This cover keeps rain off a drone's battery and boards, and comes off by hand at every battery change. Make 200 a year.

Datum: rim at z = 0, centre line y = 0, x toward the tail.

- It meets a belly shell whose rim is half an ellipse: tip at x = −121, 57 mm half-width at x = −21. The belly's lip stands 1.2 mm inside that outline and 2.5 mm high.
- It holds on a 2 mm tray, top at z = 0, with notches 10.6 mm wide whose floors lie at (−30, ±45) and (56, ±40).
- Inside: strapped battery to z = 29, x = −58 to 17, y = ±35; wires to z = 34 behind it.
- A satellite receiver looks up through it. A barometer needs outside pressure.
- A microSD card goes in at (−92, −37), z = 6, turned 30° from the centre line's normal; a fingertip must push it home.
- The rear rotors' tips sweep as far forward as x = 90.
- −10 to 40 °C; as light as possible.

Radio waves must pass, which rules out metal and carbon. PA12 printed from powder needs no mould for 200 pieces and allows hooks and ribs inside a thin shell. The wall is 0.9 mm. The shell ends at x = 86, short of the rotor tips, and rises 45 mm to clear the wires.

Four catches, 10 × 2 mm, spring outward over the tray. Each bends over about 18 mm for a 0.8 mm barb, so the strain is at most 1.5 × 2 × 0.8 / 18² = 0.7%. The shell is printed on its side, which puts the catches along the layers, where they are strongest. Their holding faces stand at 45° to the pull. Catches 3 mm thick with faces at 60° would be too much for a hand. With PA12 at 1700 MPa, bending one of those takes 3 × 1700 × 22.5 × 0.8 / 18³ = 16 N. At a friction of 0.3 the pull is then 16 × (0.3 + tan 60°) / (1 − 0.3 × tan 60°) = 68 N a catch, over 130 N for the rear pair. At 2 mm and 45°, bending falls to 16 × (2/3)³ = 4.7 N, and the pull to 4.7 × 1.3 / 0.7 = 9 N a catch, 18 N for the pair. All four together still hold 36 N, about a hundred times the cover's weight.

A thin roof can spread and let go of the tray. Two ribs therefore arch over the battery from one front catch to the other.

The card slot is 14 × 2.4 mm, in a dish that lets the fingertip follow the card. A 2.5 mm hole in the crest serves the barometer, and a dimple in the tail gives the thumb a grip.

The tail is closed. A round notch in it, 5 mm deep, would open the wall about 26 mm wide and 17 mm high, close behind the power board, which ends at x = 80, and rain driven from astern would get in. The closed tail stays 4 mm short of the rotor tips, and the fingers can lift under its rim.

The part in FreeCAD (millimetres):

```python
"""Canopy."""

import math
import FreeCAD as App
import Part
from FreeCAD import Vector

SEAM_Z, SHELL_WALL, FULLNESS = 181, 0.9, 2.3
NOSE_X, TAIL_X, BODY_HALF, TAIL_HALF, NOSE_L = -121, 86, 57, 53, 100
CREST_X, CANOPY_H, CANOPY_FULLNESS = 20, 45, 2.15
BELLY_END = -3
TAIL_ROUND = 8
CREST_VENT, THUMB_AT, THUMB_R = 2.5, (77, 42), 16  # the barometer breathes through the crest; a thumb lifts the canopy at the dimple in its tail
CARD_AT, CARD_TURN, CARD_SLOT, CARD_Z = (-92, -37), 30, (14, 2.4), 187
DISH_R, DISH_RISE, DISH_BACK = 8, 1.5, 0.2  # a fingertip follows the card in until it latches
FRONT_CATCH, REAR_CATCH = (-30, 45), (56, 40)  # their inner faces
CATCHES = [(x, s * y) for x, y in (FRONT_CATCH, REAR_CATCH) for s in (-1, 1)]
CATCH_W, CATCH_T, CATCH_ROOT, CATCH_BARB, CATCH_LAND, CATCH_LEAD, CATCH_HOLD, CATCH_SEAT = 10, 2, 15.5, 0.8, 0.7, 30, 45, 1.5  # thin and sloped enough to let go by hand
ROOF_RIB_Z, ROOF_RIB_ROUND = 32.5, 20  # two ribs arch over the battery from one front catch to the other and keep the shell from spreading
TRAY_T = 2


def oval(u, power=2.0):
    return max(1 - abs(u) ** power, 0) ** (1 / power)


def half_width(x, wall):
    widest = NOSE_X + NOSE_L
    if x < widest:
        return (BODY_HALF - wall) * oval((widest - x) / (NOSE_L - wall))
    corner = (TAIL_ROUND - wall) * (1 - oval(max(x - TAIL_X + TAIL_ROUND, 0) / (TAIL_ROUND - wall)))
    return BODY_HALF - wall - (BODY_HALF - TAIL_HALF) * ((x - widest) / (TAIL_X - widest)) ** 4 - corner


def spline(points, start, end):
    """A cubic spline through the points, one unit of parameter apart, with the given end derivatives."""
    last = len(points) - 1
    slopes = [start] + [Vector() for _ in range(last - 1)] + [end]
    for _ in range(40):  # relaxes to equal curvature on both sides of every point
        for i in range(1, last):
            slopes[i] = ((points[i + 1] - points[i - 1]) * 3 - slopes[i - 1] - slopes[i + 1]) * 0.25
    third = 1 / 3
    poles = [points[0], points[0] + start * third]
    for i in range(1, last):
        poles.append((points[i] + slopes[i] * third) * 2 - (points[i + 1] - slopes[i + 1] * third))
    poles += [points[-1] - end * third, points[-1]]
    curve = Part.BSplineCurve()
    curve.buildFromPolesMultsKnots(poles, [4] + [1] * (last - 1) + [4], [float(k) for k in range(last + 1)], False, 3)
    return curve.toShape()


def shell_section(x, half, rise, base):
    """A full oval arch across x, from the seam up or down by rise; it is closed at the height base."""
    fine = [Vector(x, half * math.copysign(abs(math.cos(t)) ** (2 / FULLNESS), math.cos(t)), rise * abs(math.sin(t)) ** (2 / FULLNESS))
            for t in (math.pi * k / 12 for k in range(1, 12))]
    points = [Vector(x, half, 0), *fine, Vector(x, -half, 0)]
    arch = spline(points, Vector(0, 0, rise * 0.4), Vector(0, 0, -rise * 0.4))
    corners = [points[-1], *([Vector(x, -half, base), Vector(x, half, base)] if base else []), points[0]]
    return Part.Wire([arch, *(Part.LineSegment(a, b).toShape() for a, b in zip(corners, corners[1:]))])


def canopy_body(wall=0.0):
    """The canopy's outside, or with a wall the room in it; z = 0 is the seam."""
    nose, tail, sections = NOSE_X + wall, TAIL_X - wall, []
    for k in range(29):
        x = nose + (tail - nose) * (1 - math.cos(math.pi * (k + 0.6) / 29.2)) / 2
        rise = (CANOPY_H - wall) * oval((x - CREST_X) / (CREST_X - nose if x < CREST_X else tail - CREST_X), CANOPY_FULLNESS)
        sections.append(shell_section(x, half_width(x, wall), rise, -wall))
    return Part.makeLoft(sections, True, False, False, 8)


def catch(seated):
    """Hangs from the canopy's roof with its inner face at y = 0 and hooks under the tray; a seated one also stands on the tray."""
    crest = -TRAY_T - CATCH_BARB / math.tan(math.radians(CATCH_HOLD))
    tip = crest - CATCH_LAND - 2 * CATCH_BARB / math.tan(math.radians(CATCH_LEAD))
    seat = [(0, 2 * CATCH_SEAT), (-CATCH_SEAT, CATCH_SEAT), (-CATCH_SEAT, 0), (0, 0)] if seated else []
    outline = [(0, CANOPY_H), *seat, (0, -TRAY_T), (-CATCH_BARB, crest), (-CATCH_BARB, crest - CATCH_LAND),
               (CATCH_BARB, tip), (CATCH_T, tip), (CATCH_T, CANOPY_H), (0, CANOPY_H)]
    profile = Part.Face(Part.makePolygon([Vector(-CATCH_W / 2, y, z) for y, z in outline]))
    hook = profile.extrude(Vector(CATCH_W, 0, 0))
    gussets = [Part.makeBox(SHELL_WALL, CATCH_ROOT, CANOPY_H - CATCH_ROOT, Vector(x, 0, CATCH_ROOT))
               for x in (-CATCH_W / 2, CATCH_W / 2 - SHELL_WALL)]
    return hook.multiFuse(gussets).removeSplitter()


def roof_rib(span):
    """A rib under the canopy's roof that carries a catch's gusset across to the opposite catch."""
    x, half = -SHELL_WALL / 2, span / 2
    flat, spring = half - ROOF_RIB_ROUND, ROOF_RIB_Z - ROOF_RIB_ROUND
    bend = ROOF_RIB_ROUND * math.sqrt(0.5)
    top_left, top_right = Vector(x, -half, CANOPY_H), Vector(x, half, CANOPY_H)
    low_left, low_right = Vector(x, -half, spring), Vector(x, half, spring)
    flat_left, flat_right = Vector(x, -flat, ROOF_RIB_Z), Vector(x, flat, ROOF_RIB_Z)
    edges = [
        Part.LineSegment(top_left, top_right),
        Part.LineSegment(top_right, low_right),
        Part.Arc(low_right, Vector(x, flat + bend, spring + bend), flat_right),
        Part.LineSegment(flat_right, flat_left),
        Part.Arc(flat_left, Vector(x, -flat - bend, spring + bend), low_left),
        Part.LineSegment(low_left, top_left),
    ]
    profile = Part.Face(Part.Wire([e.toShape() for e in edges]))
    return profile.extrude(Vector(SHELL_WALL, 0, 0))


def placed(shape, placement):
    return shape.transformed(placement.toMatrix())


slot = App.Placement(Vector(*CARD_AT, CARD_Z - SEAM_Z), App.Rotation(Vector(0, 0, 1), -CARD_TURN))
dish = slot * App.Placement(Vector(0, DISH_BACK - DISH_R, DISH_RISE), App.Rotation(Vector(0, 0, 1), -90))
thumb = App.Placement(Vector(THUMB_AT[0], 0, THUMB_AT[1]), App.Rotation(Vector(1, 0, 0), 90))

pad = placed(Part.makeSphere(DISH_R + SHELL_WALL), dish)
pad = pad.common(placed(Part.makeBox(60, 60, 30, Vector(-30, -30, CARD_SLOT[1] / 4)), slot))

parts = []
for x, y in CATCHES:
    turn = App.Rotation(Vector(0, 0, 1), 0 if y > 0 else 180)
    parts.append(placed(catch(x > BELLY_END), App.Placement(Vector(x, y, 0), turn)))
for side in (-1, 1):
    parts.append(roof_rib(2 * FRONT_CATCH[1]).translated(Vector(FRONT_CATCH[0] + side * (CATCH_W - SHELL_WALL) / 2, 0, 0)))
parts.append(pad)
parts.append(placed(Part.makeSphere(THUMB_R + SHELL_WALL), thumb))
inside = parts[0].multiFuse(parts[1:]).removeSplitter()

room = canopy_body(SHELL_WALL).cut(inside)

piece = canopy_body().cut(room)
below = Part.makeBox(TAIL_X - NOSE_X, 2 * BODY_HALF, 20, Vector(NOSE_X, -BODY_HALF, -20))
piece = piece.fuse(inside.common(below)).removeSplitter()
piece = piece.cut(placed(Part.makeBox(CARD_SLOT[0], 8, CARD_SLOT[1], Vector(-CARD_SLOT[0] / 2, -4, -CARD_SLOT[1] / 2)), slot))
piece = piece.cut(placed(Part.makeSphere(DISH_R), dish))
piece = piece.cut(placed(Part.makeSphere(THUMB_R), thumb))
piece = piece.cut(Part.makeCylinder(CREST_VENT / 2, 4, Vector(CREST_X, 0, CANOPY_H + 1 - 4)))

result = piece
Part.show(result)
```
